A pool robot is lifted by this top panel, out of the water and still full: 120 N upward, by fingers or a pole's hook, 81 mm ahead of the pump axis. Heights are above tread level. The panel fills an oval opening of about 209 × 119 mm, centred 19 mm ahead of the pump axis, in a 2 mm thick top, front cover ahead and hatch behind, that curves fore and aft at R 234 with its crown at 248 mm. Four 3.5 mm screws come from below on seats at height 230: 81 mm to each side and 36 ahead, and 68 to each side and 18 behind. The pump's 60 mm jet leaves on its axis, through a grille screwed on from below at height 238, 42 mm to each side. The panel also keeps down the hatch's 5 mm pivots, 9 mm behind the axis at height 243 and from 95 mm outward. Under each side lies a foam float, from 69 mm outward and 8 to 72 mm ahead of the axis, its top at least 8.2 mm below the panel's outer face; the front screws' towers, 14 mm across at the top, stand through it. Sun and chlorine; 20,000 a year.

The pull lies ahead of all four screws, so it tips the panel: the front pair takes 120 × 99/54 = 220 N, 110 N each, and the rear pair is pressed down. That decides the underside.

The hand enters a recess 130 × 31 mm and reaches forward under a ledge 112 mm wide, which extends about 19 mm and rises 2 mm toward its tip so that fingers stay under it. Upright ribs stiffen the ledge, and R 12 haunches carry its ends. From the recess two ribs a side run rearward, about 20 mm deep at first, and gusseted ties join them to the screw bosses. The ties are the part to load-test.

It is injection moulded in ASA with 2 mm walls. The window under the ledge has edges that lean 4°, where the mould's halves shut on each other. Notches make room for the hatch's bearings, with the top left whole above the pivots. Two 3.5 mm holes let trapped air out.

The model, in build123d:

```python
"""Console."""

import math
from functools import cache
from build123d import *

def tan(degrees):
    return math.tan(math.radians(degrees))


WALL = 2
WALL_R, ROOT_R = WALL / 2, WALL / 4  # inside corners between walls, and at the roots of ribs and bosses
DRAFT = 1  # walls, degrees
RIB_DRAFT = 0.65  # ribs, bosses, bores and seats
SHUT_DRAFT = 4  # where one half of a mould shuts on the other
GAP = 0.4  # between neighbouring mouldings
BOSS_D = 7
PILOT_D = 2.8
SMALL_BOSS_D = 6
SMALL_PILOT_D = 2.3
TOWER_D = 14
SIDES = (-1, 1)
OVAL = (104, 59, 0.67, -19)
FIELD_Z = 248
FIELD_R = 234
HINGE_Y = 9
PIVOT_X = 95
NOTCH_L = 10
HANDLE_W, HANDLE_FROM, HANDLE_TO, HANDLE_Z, HANDLE_BOW_R = 130, -75.4, -44, 199, 700
LEDGE_W, LEDGE_TO, LEDGE_Z, LEDGE_RISE, LEDGE_T = 112, -94, 221, 2, 2.4  # the fingers or a pole's hook get under this ledge
LEDGE_HAUNCH_R, LEDGE_RUNOUT = 12, 3  # round haunches carry its ends, and its upright runs on past them
OUTLET_R = 30
GRILLE_Z = 238
GRILLE_SCREW_X = 42
VENT_X = 84
CONSOLE_EDGE, CONSOLE_RIB_XS, CONSOLE_RIB_Z, CONSOLE_RIB_T = 8, (50, 61), 233, 1.4  # ribs
CONSOLE_RIB_FROM, CONSOLE_RIB_FOOT, CONSOLE_RIB_DRAFT = HANDLE_TO - 8, 220, 0.5  # they deepen toward the handle recess, and the outer ones meet its corners
FLOAT_X = 102.5
FLOAT_Y = -36
FLOAT_TOWERS = 43
CONSOLE_SCREWS = [(s * x, y, 230) for s in SIDES for x, y in ((FLOAT_X - FLOAT_TOWERS / 2, FLOAT_Y), (68, 18))]


def profile(*points, on=Plane.XY):
    """A flat face through points; a third value rounds that corner."""
    face = Face(Wire.make_polygon([p[:2] for p in points]))
    for p in points:
        if len(p) > 2:
            face = face.fillet_2d(p[2], [face.vertices().sort_by_distance((*p[:2], 0))[0]])
    return on * face


def rectangle(x0, x1, y0, y1, z, r=0):
    return profile(*[(x, y, r) if r else (x, y) for x, y in ((x0, y0), (x1, y0), (x1, y1), (x0, y1))], on=Plane.XY.offset(z))


def slab(x0, x1, y0, y1, z0, z1, r=0, draft=RIB_DRAFT):
    """A block that has these sizes at z0 and narrows toward z1 by its draft."""
    d = abs(z1 - z0) * tan(draft)
    return Solid.make_loft([rectangle(x0, x1, y0, y1, z0, r).outer_wire(), rectangle(x0 + d, x1 - d, y0 + d, y1 - d, z1, r and r - d).outer_wire()], ruled=True)


def turned(*points):
    """The solid of revolution of a profile (r, z) about z."""
    return Solid.revolve(profile(*points, on=Plane.XZ), 360, Axis.Z)


def post(d, z0, z1, draft=RIB_DRAFT):
    """A round boss or core pin that has the diameter d at z0 and narrows toward z1."""
    return turned((0, z0), (d / 2, z0), (d / 2 - abs(z1 - z0) * tan(draft), z1), (0, z1))


def bore(d, z0, z1):
    return post(d, z0, z1, 0)


def pilot(d, z0, z1):
    """The hole for a thread-forming screw that enters at z0."""
    return post(d + 0.1, z0, z1)


def across(y, z, r, x0=-300, x1=300):
    """A cylinder along x."""
    return Solid.make_cylinder(r, x1 - x0, Plane((x0, y, z), x_dir=(0, 0, -1), z_dir=(1, 0, 0)))


def sharp_edges(shape, where=lambda p: True, inside=True):
    """The shape's sharp inside corners, or its outside ones, whose middles pass the test."""
    faces, found = {}, []
    for face in shape.faces():
        for edge in face.edges():
            faces.setdefault(edge, []).append(face)
    for edge, pair in faces.items():
        if len(pair) == 2 and where(middle := edge @ 0.5):
            first, second = (face.normal_at(middle) for face in pair)
            if first.get_angle(second) > 40 and (first.cross(second).dot(edge % 0.5) < 0) == inside:
                found.append(edge)
    return found


def arc_z(apex, radius, y, inset=0):
    """Height at y of an arc along the robot, or of the one that lies inset below it."""
    return apex - radius + math.sqrt((radius - inset) ** 2 - y * y)


def under(apex, radius, inset=0):
    """All that lies below such an arc."""
    return across(0, apex - radius, radius - inset)


def plan(outline, inset=0):
    """Points round a smooth outline, from its +x side."""
    a, b, k, y0 = outline[0] - inset, outline[1] - inset, *outline[2:]
    poles = [(a, 0), (a, k * b), (k * a, b), (0, b), (-k * a, b), (-a, k * b)]
    poles += [(-x, -y) for x, y in poles]
    points = []
    for i in range(36):
        t = i % 3 / 3
        weights = ((1 - t) ** 3, 3 * t**3 - 6 * t * t + 4, -3 * t**3 + 3 * t * t + 3 * t + 1, t**3)
        points.append(sum((Vector(*poles[(i // 3 + j - 1) % 12]) * (w / 6) for j, w in enumerate(weights)), Vector(0, y0)))
    return points


def lift(points, *level):
    """The points raised to a height, or on to an arc (apex, radius, inset)."""
    return [Vector(p.X, p.Y, arc_z(level[0], level[1], p.Y, level[2]) if len(level) > 1 else level[0]) for p in points]


def ring(points):
    """A smooth closed curve through the points, in four quarters."""
    count = len(points)
    way = lambda i: (8 * (points[(i + 1) % count] - points[i - 1]) - points[(i + 2) % count] + points[i - 2]) / 12
    quarter = count // 4
    return Wire([Edge.make_spline([points[(i + k) % count] for k in range(quarter + 1)], [way(i), way(i + quarter - count)], parameters=list(range(quarter + 1)), scale=False) for i in range(0, count, quarter)])


def prism(outline, inset, z0, z1, draft=DRAFT):
    """An outline at z0 that narrows toward z1."""
    return Solid.make_loft([ring(lift(plan(outline, inset), z0)), ring(lift(plan(outline, inset + abs(z1 - z0) * tan(draft)), z1))], ruled=True)


def roof_bosses(screws, apex, radius):
    """Screw bosses that hang from an arched top."""
    for x, y, z in screws:
        add((Pos(x, y) * post(BOSS_D, z, apex, -RIB_DRAFT)) & under(apex, radius, WALL / 2))
        add((Pos(x, y) * pilot(PILOT_D, z, apex)) & under(apex, radius, WALL + 0.4), mode=Mode.SUBTRACT)


def rib(outline, x0, x1, top, draft):
    """A rib with this outline (y, z) that lies between x0 and x1 at the height top; below, a positive draft thins it and a negative one thickens it."""
    return Solid.extrude(profile(*outline, on=Plane.YZ.offset(x0 - 2)), (x1 - x0 + 4, 0, 0)) & slab(x0, x1, -200, 200, top, min(p[1] for p in outline) - 1, draft=draft)


def handle_outline(grow, z):
    """The handle recess at the height z; its front follows the console's edge."""
    grow -= (250 - z) * tan(2)
    with BuildSketch(mode=Mode.PRIVATE) as outline:
        with Locations((0, HANDLE_TO + grow)):
            Rectangle(HANDLE_W + 2 * grow, 50, align=(Align.CENTER, Align.MAX))
        with Locations((0, HANDLE_FROM + HANDLE_BOW_R)):
            Circle(HANDLE_BOW_R + grow, mode=Mode.INTERSECT)
        fillet(outline.vertices(), 7 + grow)
    return Pos(0, 0, z) * outline.face().outer_wire()


@cache
def handle_pocket(grow):
    pocket = Solid.make_loft([handle_outline(grow, z) for z in (250, HANDLE_Z - grow)], ruled=True)
    return pocket.fillet(WALL_R + grow, pocket.faces().sort_by(Axis.Z)[0].edges())


def finger_room():
    """Below the ledge the recess has no front wall. The window's edges lean, for the mould to shut on"""
    back = Solid.make_loft([handle_outline((z - LEDGE_Z) * tan(SHUT_DRAFT) - 0.1, z) for z in (LEDGE_Z + 1, HANDLE_Z - 12)], ruled=True)
    window = slab(-LEDGE_W / 2, LEDGE_W / 2, LEDGE_TO - 5, HANDLE_TO - 15, LEDGE_Z, HANDLE_Z - 10, draft=-SHUT_DRAFT)
    return window.fillet(LEDGE_HAUNCH_R, window.edges().filter_by(Axis.Y).group_by(Axis.Z)[-1]) - back


def handle_ledge():
    """Reaches forward under the front cover, rising toward its tip so that the fingers stay under it"""
    back, wall, tip, top = HANDLE_FROM + 6, OVAL[3] - OVAL[1], LEDGE_Z + LEDGE_RISE, FIELD_Z - CONSOLE_EDGE
    flange = [(back, LEDGE_Z), (wall - 2, LEDGE_Z), (LEDGE_TO, tip, 1), (LEDGE_TO, tip + LEDGE_T), (wall - 2, LEDGE_Z + LEDGE_T), (back, LEDGE_Z + LEDGE_T)]
    width = slab(-LEDGE_W / 2, LEDGE_W / 2, LEDGE_TO - 2, back, LEDGE_Z, top)
    ribs = [slab(x - 0.8, x + 0.8, LEDGE_TO + 2, back, tip + 0.2, top) & under(FIELD_Z, FIELD_R, WALL + 0.2) for x in range(-48, 49, 16)]
    upright = prism(OVAL, -0.1, LEDGE_Z, top) & slab(-LEDGE_W / 2 - LEDGE_RUNOUT, LEDGE_W / 2 + LEDGE_RUNOUT, LEDGE_TO, back, LEDGE_Z, top) & under(FIELD_Z, FIELD_R, CONSOLE_EDGE - 1)
    ledge = (Solid.extrude(profile(*flange, on=Plane.YZ.offset(-LEDGE_W)), (2 * LEDGE_W, 0, 0)) & width).fuse(upright, *ribs) - handle_pocket(WALL / 4)
    return ledge.fillet(ROOT_R, sharp_edges(ledge, lambda p: p.Z < tip + LEDGE_T + 1 and p.Y < HANDLE_FROM))


def console_ribs():
    """Lead the pull on the handle back to the four screws"""
    half, rear, last = CONSOLE_RIB_T / 2, OVAL[3] + OVAL[1], max(y for x, y, z in CONSOLE_SCREWS)
    outline = [(CONSOLE_RIB_FROM, FIELD_Z), (CONSOLE_RIB_FROM, CONSOLE_RIB_FOOT), (last, CONSOLE_RIB_Z), (rear, FIELD_Z - CONSOLE_EDGE), (rear, FIELD_Z)]
    ribs = [rib(outline, s * x - half, s * x + half, FIELD_Z, CONSOLE_RIB_DRAFT) for s in SIDES for x in CONSOLE_RIB_XS]
    for x, y, z in CONSOLE_SCREWS:
        gusset = Pos(x, y) * post(TOWER_D, arc_z(FIELD_Z, FIELD_R, y, CONSOLE_EDGE - GAP), CONSOLE_RIB_Z, 45)  # at the boss, clear of the float
        ribs.append(slab(*sorted((x, math.copysign(CONSOLE_RIB_XS[0], x))), y - half, y + half, FIELD_Z, CONSOLE_RIB_Z) - (under(FIELD_Z, FIELD_R, CONSOLE_EDGE) - gusset))
    return [one & console_room(WALL / 2, CONSOLE_RIB_FOOT) for one in ribs]


def outlet(grow):
    return post(2 * (OUTLET_R + grow), 250, GRILLE_Z, DRAFT)


@cache
def console_room(inset, foot=225):
    return (prism(OVAL, inset, foot, 252) & under(FIELD_Z, FIELD_R, inset)) - handle_pocket(inset) - outlet(inset)


def hinge_notches():
    """Room for the hatch's bearings. The console's top stays above them and keeps the pivots down"""
    return [slab(*sorted((s * (PIVOT_X - 1), s * 120)), HINGE_Y - 12, HINGE_Y + NOTCH_L, FIELD_Z, 230, draft=-SHUT_DRAFT) & under(FIELD_Z, FIELD_R, WALL) for s in SIDES]


@cache
def make_console():
    with BuildPart() as console:
        add(slab(-120, 120, -90, 50, 200, 252) - under(FIELD_Z, FIELD_R, CONSOLE_EDGE))
        add([handle_pocket(WALL), outlet(WALL)])
        add(under(FIELD_Z, FIELD_R), mode=Mode.INTERSECT)
        add([handle_pocket(0), outlet(0)], mode=Mode.SUBTRACT)
        crown = max(console.faces().filter_by(GeomType.CYLINDER), key=lambda f: f.center().Z + f.area / 1000)
        fillet([edge for wire in crown.inner_wires() for edge in wire.edges()], 3)
        add(prism(OVAL, -0.6, 190, 252), mode=Mode.INTERSECT)
        add(console_room(WALL), mode=Mode.SUBTRACT)
        fillet(sharp_edges(console.part), WALL_R)
        add(finger_room(), mode=Mode.SUBTRACT)
        add(console_ribs())
        fillet(sharp_edges(console.part, lambda p: p.Y > CONSOLE_RIB_FROM), ROOT_R)
        add(handle_ledge())
        roof_bosses(CONSOLE_SCREWS, FIELD_Z, FIELD_R)
        with Locations(*[(s * GRILLE_SCREW_X, 0) for s in SIDES]):
            add(post(SMALL_BOSS_D, GRILLE_Z, FIELD_Z - 1, -RIB_DRAFT))
            add(pilot(SMALL_PILOT_D, GRILLE_Z, FIELD_Z - WALL - 0.1), mode=Mode.SUBTRACT)
        with Locations(*[(s * VENT_X, 0) for s in SIDES]):  # trapped air escapes here
            add(bore(3.5, 240, 250), mode=Mode.SUBTRACT)
        add(hinge_notches(), mode=Mode.SUBTRACT)
    return console.part


result = make_console()
```
